The upper front cover of a rental delivery robot hides the frame from height 172 up to the frame's flat top at 253, takes knocks from trolleys, and carries a recessed emergency stop that people slap. It follows a 470 × 704 mm outline with R900 ends and R58 corners, meets the matching rear cover at mid-length with a 1 mm gap, and is held by M4 screws from above at (±212, −40) and (±150, −316) from the robot's centre, y negative to the front; a deck rim passes over it at height 257. It must slide on from the front past a standing mast, 124 mm wide with its front at y −335, and past two brackets on the frame's top at x ±90 that start at y −330; the stop's round cup, 62 mm across, sits in the left side at y −208, height 212, and we need 300 a year.

At 300 a year a mould for a shell this wide doesn't pay, so it is vacuum formed in ABS with a 2.7 mm wall and trimmed on a router. ABS flexes under a knock before it dents.

The walls lean in by 3° to leave the form, and the top edge is rounded at 6 mm. A flange that reaches 30 mm inside the outline lies on the frame's top. Its upper face is at 255.7, which leaves 1.3 mm under the deck rim. It takes the screws in 5 mm holes, wide enough for the scatter of formed parts.

The opening inside the flange runs out at the rear, so the band slides on past the mast. At the front it is cut forward to y −337 over a width of 230 mm, which clears mast and brackets. The cup's hole is 62.6 mm, bored level from the side.

CAD program (CadQuery, mm):

```python
"""Front band."""

import math
import cadquery as cq


def tan(degrees):
    return math.tan(math.radians(degrees))


def cos(degrees):
    return math.cos(math.radians(degrees))


def both(*points):
    """Each point, followed by its mirror image on the other side of the robot."""
    return [(side * p[0], *p[1:]) for p in points for side in SIDES]


SIDES = (1, -1)  # the robot's left, then its right
WIDTH, LENGTH, BOW_R, CORNER_R = 470, 704, 900, 58
TOP_Z = 249
TOP_T = 4
FRAME_TOP = TOP_Z + TOP_T
SKIN, SEAM = 2.7, 0.5  # formed wall; half the gap between front and rear shells
BAND_Z, BAND_TOP, BAND_DRAFT, BAND_R, BAND_FLANGE = 172, FRAME_TOP + SKIN, 3, 6, 30
BAND_HOLES = both((212, -40), (150, -316))
BAND_NOTCH_W = 230  # round the mast and the two brackets; it shows as a wedge in front of each bracket
ROUTED_R, COVER_HOLE = 8, 5
CUP_Y, CUP_Z = -208, 212  # side stop button
CUP_HOLE = 62.6
MAST_FRONT = -335


def plan(z, inset=0):
    """The base seen from above: straight sides, bowed ends, round corners."""
    bow_y = BOW_R - LENGTH / 2
    # centre of a corner, which is the same for every inset
    corner_x = WIDTH / 2 - CORNER_R
    corner_y = math.sqrt((BOW_R - CORNER_R) ** 2 - corner_x**2) - bow_y
    # where the corner meets the bow
    ratio = (BOW_R - inset) / (BOW_R - CORNER_R)
    bow_end_x = corner_x * ratio
    bow_end_y = (corner_y + bow_y) * ratio - bow_y
    x, y = WIDTH / 2 - inset, LENGTH / 2 - inset
    return (
        cq.Workplane("XY", origin=(0, 0, z))
        .moveTo(x, -corner_y)
        .lineTo(x, corner_y)
        .tangentArcPoint((bow_end_x, bow_end_y), relative=False)
        .threePointArc((0, y), (-bow_end_x, bow_end_y))
        .tangentArcPoint((-x, corner_y), relative=False)
        .lineTo(-x, -corner_y)
        .tangentArcPoint((-bow_end_x, -bow_end_y), relative=False)
        .threePointArc((0, -y), (bow_end_x, -bow_end_y))
        .tangentArcPoint((x, -corner_y), relative=False)
        .close()
    )


def band_body(wall):
    """A drafted tub with a rounded top edge: its outside, or with a wall the room inside it."""
    return (
        plan(BAND_Z, wall / cos(BAND_DRAFT))
        .extrude(BAND_TOP - wall - BAND_Z, taper=BAND_DRAFT)
        .faces(">Z")
        .edges()
        .fillet(BAND_R - wall)
    )


# The front half of the cover
front = cq.Workplane("XY").box(2 * WIDTH, LENGTH, 4 * BAND_TOP).translate((0, -SEAM - LENGTH / 2, 0))
shell = band_body(0).cut(band_body(SKIN)).intersect(front)

# Opening in the top, with the notch round the mast
opening = plan(BAND_TOP, BAND_FLANGE).extrude(2 * SKIN, both=True)
notch_front = MAST_FRONT - 2
notch = (
    cq.Workplane("XY")
    .box(BAND_NOTCH_W, -notch_front, 4 * SKIN)
    .edges("|Z")
    .fillet(ROUTED_R)
    .translate((0, notch_front / 2, BAND_TOP))
)
shell = shell.cut(opening).cut(notch)

# Side stop button
cup_x = WIDTH / 2 - (CUP_Z - BAND_Z) * tan(BAND_DRAFT)
cup_hole = (
    cq.Workplane("YZ", origin=(cup_x, CUP_Y, CUP_Z))
    .circle(CUP_HOLE / 2)
    .extrude(2 * SKIN, both=True)
)
shell = shell.cut(cup_hole)

# Cover screws
cover_holes = (
    cq.Workplane("XY", origin=(0, 0, BAND_TOP))
    .pushPoints(BAND_HOLES)
    .circle(COVER_HOLE / 2)
    .extrude(-2 * SKIN)
)
result = shell.cut(cover_holes)
```
